This wheel walks a carriage along a fixed 3GT belt, 20 mm wide with 3 mm pitch. The belt's back lies 0.89 mm outside the pitch line and its lands 0.38 mm inside. The motor gives 2 N m up to 800 rpm; the carriage needs 130 N including drag, and 1 m/s. The wheel sits on a 14 mm shaft with a key 5 mm wide that stands 2 mm above the shaft. It is clamped between two flat flanges 22 mm apart. Flanges must reach the belt's back, and the whole set passes through a 32 mm bore when fitted. The shop has no means of cutting pulley teeth. Each year 600 are needed.

Force limits the advance per turn to 2π × 2/130 = 97 mm, and speed asks for at least 75 mm. That allows 25 to 32 teeth. With 32 the belt's back would lie at 32.3 mm, and flanges that size would not pass the 32 mm bore. Thirty give 90 mm a turn, 140 N and 667 rpm, with the back at 30.4 mm.

The teeth come with the stock: toothed aluminium bar, sawn, faced to 22 mm and bored in soft jaws. That leaves 1 mm beside the belt on each side. The grooves are 2 mm wide and 1.3 mm deep, and their tips are rounded by 0.2 mm to spare the belt.

The bore is 14.02 mm, with a broached keyway 2.3 mm deep, so the key has 0.3 mm above it. At least 3 mm of metal remains between keyway and tooth grooves. The key's side force is 2,000/7 = 286 N, which aluminium takes. Both ends of the bore have a lead-in.

CAD program (CadQuery, mm):

```python
"""Pulley."""

import math
import cadquery as cq

EDGE = 0.5  # lead-in at both ends of the bore
BELT_PITCH = 3
BELT_LAND = 0.38
PULLEY_TEETH, PULLEY_FACE, HUB_D = 30, 22, 14
PULLEY_BORE = HUB_D + 0.02  # H7
GROOVE_W, GROOVE_H, PULLEY_TIP_R = 2, 1.3, 0.2  # for the belt's teeth
LEAD = PULLEY_TEETH * BELT_PITCH
PITCH_R = LEAD / (2 * math.pi)
KEY_W = 5
KEYWAY_HUB = 2.3

outside = PITCH_R - BELT_LAND

pulley = (
    cq.Workplane("XY")
    .circle(outside)
    .circle(PULLEY_BORE / 2)
    .extrude(PULLEY_FACE / 2, both=True)
    .edges(cq.selectors.RadiusNthSelector(0))
    .chamfer(EDGE)
)

grooves = (
    cq.Workplane("XY")
    .polarArray(outside, 0, 360, PULLEY_TEETH)
    .slot2D(2 * GROOVE_H, GROOVE_W)
    .extrude(PULLEY_FACE / 2, both=True)
)
pulley = (
    pulley.cut(grooves)
    .edges("|Z")
    .filter(lambda e: abs(math.hypot(e.Center().x, e.Center().y) - outside) < 0.01)
    .fillet(PULLEY_TIP_R)
)

keyway = cq.Workplane("XY").box(
    HUB_D / 2 + KEYWAY_HUB, KEY_W, PULLEY_FACE, centered=(False, True, True)
)

result = pulley.cut(keyway)
```
